A welding robot's 36 mm torch cable passes through its hollow tool flange and rubs there as the flange turns up to 360° each way; this liner keeps it off the metal. Measured back from the flange's face, an insulating spigot fills the first 2.5 mm, then the 45 mm bore runs on to 48 mm, widened to 47.2 mm between 23 and 26 mm, where flange and gear hub part at assembly; behind that a fixed housing with a 47 mm hole ends at 54 mm. Make 300 a year, for a dry place warmed by the cable.

The cable's sheath has to slide without grease, so the liner is acetal, turned from tube.

It is 44.85 mm outside, to push into the 45 mm bores by hand, and 41 mm inside. That leaves 2.5 mm round the cable and a wall of 1.9 mm. A 47 mm collar, 3 mm long, drops into the widened part of the bore, and the flange shuts it in when it is screwed on. No screw or glue is needed, and a worn bush comes out with the flange.

It runs from 3 to 55 mm behind the face. The front end stays 0.5 mm off the spigot. The rear end passes through the fixed housing with 1 mm of air all round and stands 1 mm past its edge, so the cable bends over plastic. Both mouths are chamfered.

The part in build123d (millimetres):

```python
"""Cable bush. z runs along its axis toward the flange's face, which lies at z = 90."""

import math
from typing import NamedTuple
from build123d import *

LEAD_IN = 0.5


class Seat(NamedTuple):
    """A stepped bore under a face. Steps: (diameter, depth), with True added for an H7 seat, which has a lead-in. Depth 0 only faces it."""
    face: Plane
    steps: list
    over: float = 7  # how far above the face the cut begins


class Flat(NamedTuple):
    """A milled face inside an outline of rounds."""
    face: Plane
    rounds: list
    over: float = 7


def turned(profile, plane=Plane.XY):
    """The solid that a closed profile of (radius, height) gives about the plane's normal."""
    points = [p for p, q in zip(profile, [*profile[1:], profile[0]]) if p != q]
    section = Face(Wire.make_polygon([plane.from_local_coords((r, 0, h)) for r, h in points]))
    return Solid.revolve(section, 360, Axis(plane.origin, plane.z_dir))


def tangents(rounds):
    """For each round (x, y, radius; negative for a hollow), the directions in which an outline meets and leaves it, anticlockwise."""
    leaves = []
    for (x0, y0, r0), (x1, y1, r1) in zip(rounds, [*rounds[1:], rounds[0]]):
        leaves.append(math.atan2(y1 - y0, x1 - x0) - math.acos((r0 - r1) / math.hypot(x1 - x0, y1 - y0)))
    return [(a, a + math.copysign((b - a) * math.copysign(1, r) % math.tau, r)) for a, b, (_, _, r) in zip([leaves[-1], *leaves], leaves, rounds)]


def outline(rounds, plane=Plane.XY, inset=0):
    """Arcs and their tangents, drawn round the rounds like a belt."""
    arcs = [[plane.from_local_coords((x + (r - inset) * math.cos(t), y + (r - inset) * math.sin(t))) for t in (a, (a + b) / 2, b)] for (x, y, r), (a, b) in zip(rounds, tangents(rounds))]
    return Wire([edge for arc, after in zip(arcs, [*arcs[1:], arcs[0]]) for edge in (Edge.make_three_point_arc(*arc), Edge.make_line(arc[2], after[0]))])


def prism(rounds, plane, low, high, inset=0):
    return Solid.extrude(Face(outline(rounds, plane.offset(low), inset)), plane.z_dir * (high - low))


def cutters(*features):
    """What the tools take away for these features."""
    solids = []
    for f in features:
        if isinstance(f, Flat):
            solids.append(prism(f.rounds, f.face, 0, f.over))
        elif isinstance(f, Seat):
            profile, top = [(0, f.over)], f.over
            for d, depth, *fit in f.steps:
                profile += [(d / 2 + LEAD_IN, top), (d / 2, top - LEAD_IN)] if fit else [(d / 2, top)]
                profile.append((d / 2, top := -depth))
            solids.append(turned([*profile, (0, top)], f.face))
        else:
            mouth = [(f.sink[0] / 2, f.over), (f.sink[0] / 2, -f.sink[1]), (f.d / 2, -f.sink[1])] if f.sink else [(f.d / 2, f.over)]
            core, end = round(f.d - f.pitch, 1) / 2, f.depth + (0 if f.through else 3 * f.pitch)
            foot = [(core, -f.depth), (core, -end)] if end > f.depth else []
            hole = turned([(0, f.over), *mouth, (f.d / 2, -f.depth), *foot, (0, -end)])
            solids += [f.face.location * Pos(x, y) * hole for x, y in f.at]
    return solids


HOLLOW = 45  # clear bore of the flange


class Round(NamedTuple):
    """Steps (diameter, z at which it ends) of the outside and of the bore, from start."""
    start: float
    outside: list
    inside: list = []


def side_of(start, steps, way):
    """The line of the outside (way 1) or bore (way -1), with a lead-in at each edge that stands out."""
    line, sizes = [], [-1e3 * way, *(d for d, _ in steps), -1e3 * way]
    for k, (d, end) in enumerate(steps):
        r = d / 2
        first, last = (min(LEAD_IN, max(way * (d - other) / 4, 0)) for other in (sizes[k], sizes[k + 2]))
        line += [(r - way * first, start), (r, start + first)] if first else [(r, start)]
        line += [(r, end - last), (r - way * last, end)] if last else [(r, end)]
        start = end
    return line


def section_of(piece):
    bore = side_of(piece.start, piece.inside, -1) if piece.inside else [(0, piece.start), (0, piece.outside[-1][1])]
    return side_of(piece.start, piece.outside, 1) + bore[::-1]


def turned_piece(piece, *features):
    with BuildPart() as part:
        with BuildSketch(Plane.XZ):
            Polygon(*section_of(piece), align=None)
        revolve(axis=Axis.Z)
        for feature in features:
            add(cutters(feature), mode=Mode.SUBTRACT)
    return part.part


CABLE_BUSH = Round(35, [(HOLLOW - 0.15, 64), (HOLLOW + 2, 67), (HOLLOW - 0.15, 87)], [(41, 87)])  # keeps the torch cable off the steel; the flange shuts its collar in

result = turned_piece(CABLE_BUSH)
```
